This part closes a robot joint behind its motor and holds the shaft's rear bearing, 47 × 7 mm, from z = −1.5 mm, under a 1.2 mm wave spring of 60 N; z runs from the housing's rim toward the drive board, angles from the port. The rim has an 82 mm bore, a 106.6 mm recess and four M3 threads at radius 49.5 mm (40°, 140°, 220°, 320°), into which the drive board's 18 mm hexagon posts screw through the plate with 10 mm studs; motor coils 77 mm across end at −2.5 mm, a 42 mm shaft collar turns from 7.3 mm, and a brake star from 9 mm. It carries a 12.9 mm brake sleeve (radius 33 mm, 90°, foot at 1.5 mm, 65 N sideways), an M3 post (radius 37.5 mm, 0°) and three heat studs with 4 × 5 mm pins at x, y = −32, −19; −18, −33; 27, −26, all standing at z = 8 mm and bringing 2.5 W; wires pass at radius 49 mm, 0°, and motor leads at radius 37.5 mm, 270°; 9,000 a year.

Bearing and stator bore must share an axis, so the seat and the centring pilot are turned on one piece. 6061-T6 also leads the studs' heat out to the housing.

The pilot is 81.98 mm across with a 1.5 mm wall, and reaches down round the coils to −4 mm, 1 mm clear of them. The plate's underside stays 1 mm above them. The bearing seat is 47.02 mm, so the outer ring can slide under its spring, and a lip with a 43 mm bore backs the spring and clears the collar.

A 106 × 4 mm flange takes the studs of the four board posts, which clamp it to the rim. The middle, 84 mm across, is 9.5 mm thick: the 13 mm hole for the brake sleeve is 6.5 mm deep and still has 3 mm under it, and 3 mm beside it to the bearing. The pins' reamed holes also end inside.

A flat at x = 43 mm passes the wires, and a 9 mm notch the motor leads. Both are milled, and the plate is anodised.

The model, in CadQuery:

```python
"""Large bearing plate. The housing's rim, z = 0 in the brief, lies at z = 19.5 here."""

import math
import cadquery as cq

CLEAR = {3: 3.4, 4: 4.5, 5: 5.5, 6: 6.6, 8: 8.5}
DRILL_POINT = 140
LEAD_IN = 0.4
BEARING_PLAY = 0.02
PLATE_PILOT_L = 4
PILOT_WALL = 1.5
WAVE_H = 1.2
PIN_SUNK = 6.5
BOARD_GAP = 14  # above the bearing plate
LEADS_NOTCH = 9
BRIDGES = ((-32, -19), (-18, -33), (27, -26))  # middles of a large board's three transistor pairs
STUD_PIN = 4
STUD_PIN_L = 5
LOWER_POST = 18
LONG_POST = 14
SHORT_POST = 8
BRAKE_ANGLE = 90
LEADS_ANGLE = 270


def tan(angle):
    return math.tan(math.radians(angle))


def polar(r, angle):
    return r * math.cos(math.radians(angle)), r * math.sin(math.radians(angle))


class Large:
    """The sizes of one joint module. Its axis is z, with the output below and the cap above; its port looks along +x."""

    d = 116
    r = d / 2
    post_r = 49.5
    posts = {40: LONG_POST, 140: SHORT_POST, 220: SHORT_POST, 320: LONG_POST}
    bearing_d = 47
    bearing_w = 7
    facing_d = 42
    stator_d = 82
    plate_at = 19.5
    plate_t = 4
    plate_sunk = 1.5
    plate_d = 106
    plate_hub = 84
    brake_r = 33
    pin_guide_d = 13
    tie_r = 37.5
    studs = BRIDGES
    rear_bearing = plate_at - plate_sunk
    plate_top = plate_at + plate_t + LOWER_POST - BOARD_GAP


def corners(profile):
    """The (radius, z) points of a closed profile of (diameter, z) or (diameter, z, chamfer)."""
    points, result = [cq.Vector(p[0] / 2, p[1]) for p in profile], []
    for k, point in enumerate(points):
        if len(profile[k]) > 2:
            result += [point + (other - point).normalized() * profile[k][2] for other in (points[k - 1], points[(k + 1) % len(points)])]
        else:
            result.append(point)
    return [(p.x, p.y) for p in result]


def turned(profile):
    return cq.Workplane("XZ").polyline(corners(profile)).close().revolve(360, (0, 0), (0, 1))


def drill_tip(d):
    return d / 2 / tan(DRILL_POINT / 2)


def reamed_hole(d, depth):
    core = d - 0.2
    return turned([(0, 1), (d, 1), (d, -depth), (core, -depth), (core, -depth - 0.6), (0, -depth - 0.6 - drill_tip(core))])


def bearing_plate_profile(j):
    floor, flange, seat = j.rear_bearing + j.bearing_w + WAVE_H, j.plate_at + j.plate_t, j.bearing_d + BEARING_PLAY
    pilot, recess, end = j.stator_d - BEARING_PLAY, j.stator_d - 2 * PILOT_WALL, j.plate_at - PLATE_PILOT_L  # the pilot reaches down round the coils
    return [(seat, j.rear_bearing, LEAD_IN), (recess, j.rear_bearing), (recess, end, 0.2), (pilot, end, 0.3), (pilot, j.plate_at), (j.plate_d, j.plate_at, 0.3), (j.plate_d, flange, 0.3),
            (j.plate_hub, flange), (j.plate_hub, j.plate_top, 0.3), (j.facing_d + 1, j.plate_top), (j.facing_d + 1, floor), (seat, floor)]


def plate_flat(j):
    return j.plate_hub / 2 + 1


def leads_r(j):
    return j.stator_d / 2 - 4


j = Large

openings = (
    cq.Workplane("XY", origin=(0, 0, j.plate_at - PLATE_PILOT_L))
    .pushPoints([(plate_flat(j) + j.d / 2, 0)]).rect(j.d, j.d)  # way of the wires to the port
    .pushPoints([polar(leads_r(j) + j.r / 2, LEADS_ANGLE)]).slot2D(j.r + LEADS_NOTCH, LEADS_NOTCH, LEADS_ANGLE)  # way of the motor leads
    .pushPoints([polar(j.post_r, angle) for angle in j.posts]).circle(CLEAR[3] / 2)
    .extrude(j.plate_top)
)

piece = (
    turned(bearing_plate_profile(j))
    .cut(openings)
    .copyWorkplane(cq.Workplane("XY", origin=(0, 0, j.plate_top)))
    .pushPoints([polar(j.brake_r, BRAKE_ANGLE)]).hole(j.pin_guide_d, PIN_SUNK)
    .pushPoints([(j.tie_r, 0)]).hole(3)  # the tie post's thread
)

stud_hole = reamed_hole(STUD_PIN, STUD_PIN_L + 0.5)
for x, y in j.studs:
    piece = piece.cut(stud_hole.translate((x, y, j.plate_top)))

result = piece
```
